This cover closes the rear of a servo motor over its encoder. Distances are from the rear plate's face, away from the motor; the lead leaves toward +y.

- The encoder is 50.3 mm across as far as 16 mm. Beyond that it keeps below y = 16.3, and reaches 23.3 mm. Its wires need a few millimetres more.
- The motor is 59 mm across, with R8 corner recesses that leave flats 38 mm wide.
- Four M3 x 40 pan-head screws, heads 2.4 mm high, with 7 mm washers 0.5 mm thick, at (±25.5, ±16), thread into the frame, which starts 3.5 mm behind the face. Heads may not stand out.
- Four screw heads, 5.5 across and 3 high, stand on the face at (±15.4, ±24.6).
- Squeeze a 1 mm gasket to 0.8 mm.
- The lead's 8.4 mm ferrule and its inner plug, 7.9 x 3.4 mm, must pass the wall. A 3 mm thick clamp, 16.5 mm wide, holds the lead and its sealing grommet with two 2.9 x 9.5 tapping screws, 22 mm apart.
- At most 45 mm long and 66 mm square.
- IP44; 20,000 a year.

A deep shell with columns and bosses, 20,000 times a year, is a moulding; I take glass-filled PBT, V0 grade. It is 31.7 mm high with 2 mm walls, which leaves room for the wires to loop below the encoder.

The long screws run in four columns, and their heads sit in pockets 3.5 mm deep, 0.6 mm below the surface. At the mouth, small stops 0.8 mm high meet the motor and set the gasket's squeeze. Between them, round recesses 6.2 mm wide and 3.2 mm deep clear the other screw heads.

The lead leaves through a 9 mm hole, centred 9 mm above the end wall's outer face, so the clamp stays above the cover's end. Behind the wall, two bosses have 2.3 mm pilot holes 7.4 mm deep; the screws use 6.5 mm of them. A blind pocket below each pilot keeps the boss from becoming a thick lump. One slide forms all these side holes. A band 5 mm high stands proud round the mouth.

The model, in build123d:

```python
"""Encoder cover. z = 0 is the outside of its end wall."""

from math import radians, tan
from build123d import *

COVER_H = 31.7
GASKET_GAP = 0.8
SIDE, FLAT, RECESS_R, EDGE_R = 59, 38, 8, 0.7
DRAFT = 1
MOULD_R = 0.6  # inside corners of the mouldings
CLEAR = {2: 2.2, 2.5: 2.9, 3: 3.4}  # clearance holes
BODY_SCREW_X, BODY_SCREW_Y = 15.4, 24.6
COVER_SCREW_X, COVER_SCREW_Y = 25.5, 16
BODY_SCREWS = [(i * BODY_SCREW_X, j * BODY_SCREW_Y) for i, j in ((1, 1), (-1, 1), (-1, -1), (1, -1))]
COVER_SCREWS = [(i * COVER_SCREW_X, j * COVER_SCREW_Y) for i, j in ((1, 1), (-1, 1), (-1, -1), (1, -1))]
BAND_H, BAND_PROUD, COVER_PROUD = 5, 0.6, 0.2
COVER_WALL = 2
POCKET_H = 3.5
POCKET_R = 3.7
COLUMN_R, STOP_R, HEAD_ROOM_D, HEAD_ROOM_H = 3.8, 2.6, 6.2, 3.2
GASKET_PROUD = 0.3
ENCODER_LEAD_Z = 9
LEAD_HOLE = 9  # passes the encoder lead's inner plug and its ferrule
CLAMP_SPAN = 22
BOSS_W, BOSS_L, BOSS_PILOT, BOSS_DEPTH, BOSS_CORE = 6.6, 9, 2.3, 7.5, 3  # blind bosses for the clamp on the cover


def lean(height, angle=DRAFT):
    return height * tan(radians(angle))


CLAMP_SCREWS = [(CLAMP_SPAN / 2, 0), (-CLAMP_SPAN / 2, 0)]
ON_FLOOR = (Align.CENTER, Align.CENTER, Align.MIN)


def outline(z, proud=0.0):
    """The body's outline at height z: a square with four rounded corner recesses, offset outward by proud."""
    with BuildSketch(Plane.XY.offset(z)) as sketch:
        Rectangle(SIDE + 2 * proud, FLAT + 2 * proud)
        Rectangle(FLAT + 2 * proud, SIDE + 2 * proud)
        corners = sketch.vertices().sort_by_distance((0, 0, 0))
        fillet(corners[:4], RECESS_R - proud)
        fillet(sketch.vertices().sort_by_distance((0, 0, 0))[-8:], EDGE_R + max(proud, 0))
    return sketch.sketch


def cover_room():
    """The room inside the cover, which leaves a screw column in four corners and two bosses behind the lead clamp"""
    proud = COVER_PROUD + lean(BAND_H) - COVER_WALL
    with BuildPart() as room:
        with BuildSketch(Plane.XY.offset(COVER_H)):
            Rectangle(SIDE + 2 * proud, SIDE + 2 * proud)
        extrude(amount=COVER_WALL - COVER_H, taper=DRAFT)
        fillet(room.edges().group_by(Axis.Z)[0], MOULD_R)
        extrude(outline(COVER_H, proud), amount=COVER_WALL - COVER_H, taper=DRAFT, mode=Mode.INTERSECT)
        extrude(corner_blocks(COVER_H, COLUMN_R), amount=COVER_WALL - COVER_H, taper=-DRAFT / 2, mode=Mode.SUBTRACT)
        extrude(corner_blocks(COVER_WALL, POCKET_R + COVER_WALL), amount=POCKET_H, taper=DRAFT, mode=Mode.SUBTRACT)
        with BuildSketch(Plane.XY.offset(COVER_WALL)):
            with Locations(*[(x, SIDE / 2) for x, _ in CLAMP_SCREWS]):
                RectangleRounded(BOSS_W, 2 * BOSS_L, MOULD_R)
        extrude(amount=ENCODER_LEAD_Z + BOSS_W / 2 - COVER_WALL, taper=DRAFT, mode=Mode.SUBTRACT)
    return room.part


def corner_blocks(z, radius):
    """Four blocks that reach from the given radius round each cover screw out past the corner beside it."""
    size = 20
    with BuildSketch(Plane.XY.offset(z)) as sketch:
        with GridLocations(2 * (COVER_SCREW_X - radius) + size, 2 * (COVER_SCREW_Y - radius) + size, 2, 2):
            RectangleRounded(size, size, radius)
    return sketch.sketch


def cover_lead_holes(reach=1):
    """Exit of the encoder lead, blind holes for its clamp, and a blind pocket that cores out each boss"""
    outside = Plane((0, SIDE / 2 + reach, ENCODER_LEAD_Z), (1, 0, 0), (0, 1, 0))
    with BuildPart() as holes:
        with BuildSketch(outside):
            Circle(LEAD_HOLE / 2)
        extrude(amount=-reach - COVER_WALL - 1)
        with BuildSketch(outside):
            with Locations(*CLAMP_SCREWS):
                Circle(BOSS_PILOT / 2)
                with Locations((0, ENCODER_LEAD_Z - COVER_WALL - BOSS_CORE / 2 - MOULD_R)):
                    Circle(BOSS_CORE / 2)
        extrude(amount=-reach - BOSS_DEPTH)
    return holes.part


band_z = COVER_H - BAND_H
with BuildPart() as cover:
    extrude(outline(COVER_H, BAND_PROUD), amount=-BAND_H, taper=DRAFT)
    extrude(outline(band_z, COVER_PROUD), amount=-band_z, taper=DRAFT)
    add(cover_room(), mode=Mode.SUBTRACT)
    extrude(corner_blocks(0, POCKET_R), amount=POCKET_H, taper=DRAFT, mode=Mode.SUBTRACT)  # pockets for the screw heads
    with BuildSketch(Plane.XY.offset(COVER_H)):  # stops that limit the gasket's squeeze
        add(outline(0, GASKET_PROUD))
        add(corner_blocks(0, STOP_R), mode=Mode.INTERSECT)
    extrude(amount=GASKET_GAP)
    shank = COVER_H + GASKET_GAP - POCKET_H
    with Locations(*[(x, y, POCKET_H) for x, y in COVER_SCREWS]):
        Cone(CLEAR[3] / 2 + lean(shank, DRAFT / 2), CLEAR[3] / 2, shank, align=ON_FLOOR, mode=Mode.SUBTRACT)
    with BuildSketch(Plane.XY.offset(COVER_H)):  # room for the heads of the body screws
        with Locations(*BODY_SCREWS):
            Circle(HEAD_ROOM_D / 2)
    extrude(amount=-HEAD_ROOM_H, taper=DRAFT, mode=Mode.SUBTRACT)
    add(cover_lead_holes(), mode=Mode.SUBTRACT)

result = cover.part
```
